A rotary evaporator's glass vapour tube, 25 mm thick in front of the hub, is gripped by a slotted collet in a steel hub that turns at up to 200 rpm, and a hand-turned ring must push that collet 0.5 mm into the hub's cone within 60° and release it again at up to 1.5 N·m. Measured from the hub's front end, its 36 × 3 mm outside thread runs from 2 to 13 mm behind, fixed housing parts begin 13.3 mm behind, and the collet's end face, 22.2 to 30.6 mm across, stands 4 mm in front when locked. The ring also carries a nut with a 38 × 2 mm inside thread, 13 to 26.5 mm in front, which is turned at 0.3 N·m to push off a stuck flask; solvents splash the ring, and 2,000 are needed a year.

A sixth of a turn on the hub's 3 mm pitch gives exactly the 0.5 mm that the collet needs. The ring pushes with an inner lip of 27 mm bore. The lip bears on the outer 1.8 mm of the collet's end and stays 1 mm clear of the glass tube all round.

I mould it in polypropylene with 30% glass fibre. Ethanol and acetone do not attack it, the fibre keeps the threads stiff, and coarse threads come off an unscrewing core. About 10 mm of the hub's thread is engaged, a little over three turns.

The grip measures 72 mm across its 36 ribs, so loosening at 1.5 N·m takes 1,500 / 36 = 42 N at the ribs. A solid body out to that size would be 18 mm thick and would sink. Instead, a 2.5 mm skirt stands round a 3 mm threaded sleeve, joined by a 3 mm web and six inner ribs.

In front, a narrower neck carries the 38 × 2 mm thread for the nut.

The part in FreeCAD (millimetres):

```python
"""Lock ring, in its locked place. The hub's front end is at z = 40, and z points to the front."""

import FreeCAD as App
import Part
from FreeCAD import Vector
from math import radians, tan

COLLET_END = 44
EJECT_THREAD = 38
LOCK_D = 72
LOCK_RING = [(18, 28), (21, 28), (21.2, 41), (32.3, 41), (32.5, 28), (37.5, 28), (37.5, 30), (35, 30), (34.8, 44), (20.7, 44), (20.5, 53), (EJECT_THREAD / 2, 53),
             (EJECT_THREAD / 2, 65), (18, 66), (16.5, 66), (16.2, 47), (13.5, 47), (13.5, COLLET_END), (18, COLLET_END)]


def box(w, h, z):
    """A rectangular wire centred on the z axis."""
    points = [Vector(i * w / 2, j * h / 2, z) for i, j in ((1, -1), (1, 1), (-1, 1), (-1, -1))]
    return Part.makePolygon(points + points[:1])


def turn(profile):
    """Revolves a closed profile about z."""
    points = [Vector(r, 0, z) for r, z in profile]
    face = Part.Face(Part.makePolygon(points + points[:1]))
    return face.revolve(Vector(0, 0, 0), Vector(0, 0, 1), 360)


def pad(w, h, z0, z1, draft):
    """Extrudes a rectangle from z0 to z1; it narrows on its way by the draft."""
    inset = abs(z1 - z0) * tan(radians(draft))
    return Part.makeLoft([box(w, h, z0), box(w - 2 * inset, h - 2 * inset, z1)], True, True)


def polar(shape, r, count):
    """Copies of a shape, spaced evenly about z at radius r."""
    first = shape.translated(Vector(r, 0, 0))
    return [first.rotated(Vector(0, 0, 0), Vector(0, 0, 1), k * 360 / count) for k in range(count)]


def ribs(count, r, width, z0, z1):
    """Grip ribs that stand out to r at z0, with draft toward z1."""
    return polar(pad(2.4, width, z0, z1, 0.6), r - 1.2, count)


ring = turn(LOCK_RING)
rim = [e for e in ring.Edges if isinstance(e.Curve, Part.Circle)
       and abs(e.Curve.Radius - 34.8) < 1e-4 and abs(e.Curve.Center.z - 44) < 1e-4]
ring = ring.makeFillet(1, rim)
ring = ring.multiFuse(ribs(36, LOCK_D / 2, 3.6, 28, 42.5)).removeSplitter()
ring = ring.multiFuse(polar(pad(13, 1.8, 41.5, 30, 0.6), 26.8, 6)).removeSplitter()

result = ring
Part.show(result)
```
